Low in the rear of a driverless truck, two safety scanners hang with their optics down. They need a shield from below, which also ties the truck's skirt to the chassis.

Datum: the middle of the skirt's inner rear face; distances run forward from it.

- The skirt is steel, 5 thick, 790 wide inside, with inner corners of 70 mm radius.
- A chassis bracket lies on top of the shield, with M8 threads 60 mm forward, 90 either side.
- The optics are 40 mm in radius, 64 forward and 331 either side. The shield should cover them from below.
- Casters swing within 92.5 mm of points 217 forward and 300 either side, at the shield's height. They are sprung, and come up to 6 mm further back as they drop.
- It holds the rear of a 10 kg skirt and takes its knocks.
- The screws are driven from below.
- Splashes and grit from the floor; 150 a year.

The skirt sets three sides of the outline: 790 wide, with corners of 70 mm radius, so the plate fills the bow and can be welded to it all along. That also braces the skirt against knocks from behind.

Only the front edge is free. The optics reach 104 mm forward, and the casters come back to 124.5, or to 118.5 when they drop on their springs. I put the edge at 110, which covers the optics and leaves at least 8.5 mm to the tyres. It is straight.

The plate is flat S235, 3 thick, laser-cut. The skirt stiffens its edge, and the load on the two screws is small. Their holes are 9 mm, which gives M8 screws some room when the skirt is lined up with the body.

The front edge is broken by 0.4 mm, because a hand can meet it under the truck. The other edges disappear in the welds. Powder coating, applied with the skirt, protects it from splashes.

CAD program (CadQuery, mm):

```python
"""Rim pan, the shield under the scanners. x runs rearward, with the skirt's inner rear face at x = 930; z runs up from the underside."""

import cadquery as cq

HALF = 400
REAR_X = 935
CORNER_R = 75
RIM_T = 5
PAN_X = 820
PAN_T = 3
DROP_BOLTS = [(870, -90), (870, 90)]
EDGE_BREAK = 0.4  # cut edges that a hand can meet are broken at 45 degrees, but not those of small holes
CLEAR = {3: 3.4, 4: 4.5, 5: 5.5, 6: 6.6, 8: 9, 10: 11, 12: 13.5, 16: 17.5}


def rim_pan_blank():
    """Shields the scanners from below."""
    half, back, r = HALF - RIM_T, REAR_X - RIM_T, CORNER_R - RIM_T
    return (
        cq.Workplane("XY")
        .polyline([(PAN_X, -half), (back, -half), (back, half), (PAN_X, half)])
        .close()
        .pushPoints(DROP_BOLTS)
        .circle(CLEAR[8] / 2)
        .extrude(PAN_T)
        .edges("|Z and >X")
        .fillet(r)
    )


result = rim_pan_blank().faces("<X").edges().chamfer(EDGE_BREAK)
```
